- Purpose: the upright stop behind a side door of a generator container, against which the door's seal closes.
- Datum: edge of the doorway, and outer face of the door frame.
- Doorway 1,770 mm high; frame plate 6 mm thick, to which this part is welded from behind.
- The closed door's back lies 45 mm in from the datum face, its edge 5 mm inside the doorway.
- A glued sponge seal, 21 mm wide, runs along the door's edge. It is 13 mm thick free and should be squeezed to 9.
- The seal's reaction is the only steady load; people brush past it.
- Similar stops at head and foot fit between the lips of the two uprights, and end there.
- Rain outside, warm air inside. 240 a year.

The seal needs a flat face 45 + 9 = 54 mm behind the frame's outer face. An angle gives it: one leg runs back from the frame plate, and the lip turns into the doorway. It is laser-cut from 2 mm S235 and folded once, 1,770 mm long to match the opening. A plate over each end brings the part to 1,774 mm.

The leg's inner face is flush with the doorway edge, so the opening keeps its full width as far as the lip. The lip reaches 28 mm in. The seal lies from 5 to 26 mm, which leaves 2 mm of margin for gluing.

Sponge rubber presses lightly, so 2 mm sheet is stiff enough with the fold behind it. The section is the same from end to end and both ends are closed alike, so one piece serves both sides of the doorway, turned end for end.

The end plates keep the corners of the doorway tight. The head and foot stops end at this part's lip, so a plain angle leaves a hole 28 mm wide and 48 mm deep at each of its ends, between frame plate and lip, and rain gets in past the seal. A 2 mm plate, 30 x 50 mm, is therefore welded over each end of the angle. It lies just outside the opening, in line with the leg of the next stop. In place, the plate is welded tight to the frame plate and to that leg. The lips are welded together where they meet, from behind, so that the seal's face stays flat.

The part in FreeCAD (millimetres):

```python
"""Control door rebate."""

import math
import FreeCAD as App
import Part
from FreeCAD import Vector


def span(bay):
    return bay[1] - bay[0]


DOOR_DEEP = 45
DOOR_GAP = 5
FRAME_T = 6
CONTROL_DOOR_Z = (490, 2250)
REBATE_LIP = 28
SEAL_T = 9
BEND = 1.25  # inside radius of a fold, in sheet thicknesses

length = span(CONTROL_DOOR_Z) + 2 * DOOR_GAP

back = DOOR_DEEP + SEAL_T + 2

t = 2  # sheet thickness
inside = BEND * t
outside = inside + t

# centre of the bend
cx = t - outside
cy = back - outside
z = -length / 2
diagonal = Vector(math.sqrt(0.5), math.sqrt(0.5), 0)
centre = Vector(cx, cy, z)

# section of the folded sheet
p1 = Vector(t, FRAME_T, z)
p2 = Vector(t, cy, z)
p3 = Vector(cx, back, z)
p4 = Vector(-REBATE_LIP, back, z)
p5 = Vector(-REBATE_LIP, back - t, z)
p6 = Vector(cx, back - t, z)
p7 = Vector(0, cy, z)
p8 = Vector(0, FRAME_T, z)

section = Part.Wire([
    Part.LineSegment(p1, p2).toShape(),
    Part.Arc(p2, centre + diagonal * outside, p3).toShape(),
    Part.LineSegment(p3, p4).toShape(),
    Part.LineSegment(p4, p5).toShape(),
    Part.LineSegment(p5, p6).toShape(),
    Part.Arc(p6, centre + diagonal * inside, p7).toShape(),
    Part.LineSegment(p7, p8).toShape(),
    Part.LineSegment(p8, p1).toShape(),
])

angle = Part.Face(section).extrude(Vector(0, 0, length))

# a plate over each end closes the corner of the doorway
wide = REBATE_LIP + t
deep = back - FRAME_T
lower = Part.makeBox(wide, deep, t, Vector(-REBATE_LIP, FRAME_T, z - t))
upper = Part.makeBox(wide, deep, t, Vector(-REBATE_LIP, FRAME_T, z + length))

result = angle.fuse(lower).fuse(upper).removeSplitter()
Part.show(result)
```
